Three small blades cut the grass under a robotic mower. Each hangs on its own pivot below a spinning disc and is flung outward.

- Pivots lie 66 mm from the disc's axis. The disc's rim is at 74 mm, and the blades' outermost points must cut a circle of 180 mm.
- Each pivot is a 6 mm shoulder with 1.2 mm between the disc's insert and the screw's head, which is 10 mm across. The blade must swing freely on it.
- Speed is 2,800 rpm, in either direction, so that wear is shared.
- A blade that meets a stone must give way and do little harm, so its mass matters.
- Wet grass, sap and soil; the owner replaces blades as they wear.
- 60,000 a year, and spares.

A light blade does least harm, so it is thin: 35 × 18 × 0.6 mm, about 2.5 g. At 2,800 rpm it pulls outward with 0.0025 × 293² × 0.072 = 15.5 N. That straightens it for cutting, yet a stone can still push it back. Beside the hole about 6 mm² of steel is left, so the stress is under 3 MPa.

The end lies 23.5 mm from the pivot. The corners then reach √(89.5² + 9²) = 90 mm, which is the circle asked for. The hole is 6.3 mm on a 6 mm shoulder, and 0.6 mm of blade in a 1.2 mm gap leaves room for dirt.

Stainless 420 resists sap and rain and can be hardened. The blanks are stamped with their hole in one stroke, then hardened, and only then ground, so that the edge keeps its full hardness. Both long sides have a 20° bevel, because the disc runs both ways.

The part in build123d (millimetres):

```python
"""Blade. Its pivot is the origin, with the disc's axis at x = -66; its underside is z = 0."""

import math
from build123d import *

BLADE_L, BLADE_W, BLADE_T, BEVEL = 35, 18, 0.6, 20
BLADE_TIP, BLADE_HOLE = 23.5, 6.3

land = BLADE_T / math.tan(math.radians(BEVEL))
with BuildPart() as blade:
    with BuildSketch(Plane.YZ.offset(BLADE_TIP - BLADE_L)):
        Polygon((-BLADE_W / 2, 0), (BLADE_W / 2, 0), (BLADE_W / 2 - land, BLADE_T), (land - BLADE_W / 2, BLADE_T), align=None)
    extrude(amount=BLADE_L)
    Cylinder(BLADE_HOLE / 2, 2, mode=Mode.SUBTRACT)

result = blade.part
```
